- Moving seat of two nested compression springs in a robot arm's balancer. A rod pulls it along a cylinder.
- Outer spring: 250 outside, 32 wire, up to 28 kN. Inner spring: 170 outside, 22 wire, up to 13 kN. Both have ground ends; the inner one's seat lies 15 mm further toward the springs.
- Rod: 39.85 mm diameter, comes through the springs. An M20 screw in its end, with a washer 37 across, holds the plate against it from behind.
- Cylinder: bore 260 mm, in which the plate must be guided by a split plastic ring, 2.5 thick and 15 wide.
- Stroke up to 119 mm, with every swing of the arm. The cylinder's far end is closed, and it breathes only on the spring side.
- 400 a year.

A stepped disc gives each spring a face and a pilot. The pilots are 184 and 124 mm across, 2 mm under the springs' insides, and 15 mm high each. The inner spring stands on the larger pilot, which puts its seat where it is asked for.

The plate is turned from 42CrMo4. All 41 kN leave through the screw's washer, so the screw must be tightened well beyond that, or the plate lifts off the rod's end. An M20 of class 8.8 is usually tightened to some 125 kN. Outside the hole's chamfer the washer bears on 688 mm²: 125,000/688 mm² = 182 MPa, which this steel bears without sinking in over many strokes.

The rod enters a 40 mm bore 30 mm deep and stops on its floor, so the plate sits square. Only a 21 mm hole for the screw goes on through the last 24 mm.

The rim is 258 mm across, with a groove down to 255 for the guide ring, so steel never touches the cylinder. Four 16 mm holes let air pass to the spring side.

The model, in OpenSCAD:

```openscad
// Spring plate.

$fn = 360;
eps = 0.01;

SPRING_PILOT = 15;
SPRING_OUTER = [250, 32];  // outside diameter, wire
SPRING_INNER = [170, 22];

function pilot(spring) = spring[0] - 2 * spring[1] - 2;

BALANCER_ROD_D = 40;
GUIDE_BORE = 260;
GUIDE_RING = [2.5, 15];

SPRING_PLATE_T = 24;
PLATE_D = GUIDE_BORE - 2;
BORE_D = 21;
LEAD = 0.6;  // every edge has a lead-in

GROOVE_Z = 4.4;
GROOVE_FLOOR = GUIDE_BORE - 2 * GUIDE_RING[0];
GROOVE_WIDTH = GUIDE_RING[1] + 0.2;

AIR_HOLES = 4;
AIR_HOLE_D = 16;
AIR_HOLE_R = 42;  // radius of the ring of holes

// The (radius, z) section of the turned piece.
module profile() {
    start = -2 * SPRING_PILOT;
    inner = pilot(SPRING_INNER) / 2;
    outer = pilot(SPRING_OUTER) / 2;
    rim = PLATE_D / 2;
    rod = BALANCER_ROD_D / 2;
    bore = BORE_D / 2;

    polygon([
        // outside, from the bottom up
        [inner - LEAD, start],
        [inner, start + LEAD],
        [inner, -SPRING_PILOT],
        [outer - LEAD, -SPRING_PILOT],
        [outer, -SPRING_PILOT + LEAD],
        [outer, 0],
        [rim - LEAD, 0],
        [rim, LEAD],
        [rim, SPRING_PLATE_T - LEAD],
        [rim - LEAD, SPRING_PLATE_T],
        // bore, from the top down
        [bore + LEAD, SPRING_PLATE_T],
        [bore, SPRING_PLATE_T - LEAD],
        [bore, LEAD],
        [bore + LEAD, 0],
        [rod, 0],
        [rod, start + LEAD],
        [rod + LEAD, start]
    ]);
}

// A groove round the rim, down to the diameter GROOVE_FLOOR.
module ring_groove() {
    translate([GROOVE_FLOOR / 2, GROOVE_Z])
        square([PLATE_D - GROOVE_FLOOR, GROOVE_WIDTH]);
}

module air_holes() {
    for (k = [0 : AIR_HOLES - 1])
        rotate([0, 0, 360 * k / AIR_HOLES])
            translate([AIR_HOLE_R, 0, -2 * SPRING_PILOT - eps])
                cylinder(d = AIR_HOLE_D, h = SPRING_PLATE_T + 2 * SPRING_PILOT + 2 * eps);
}

module spring_plate() {
    difference() {
        rotate_extrude()
            difference() {
                profile();
                ring_groove();
            }
        air_holes();
    }
}

spring_plate();
```
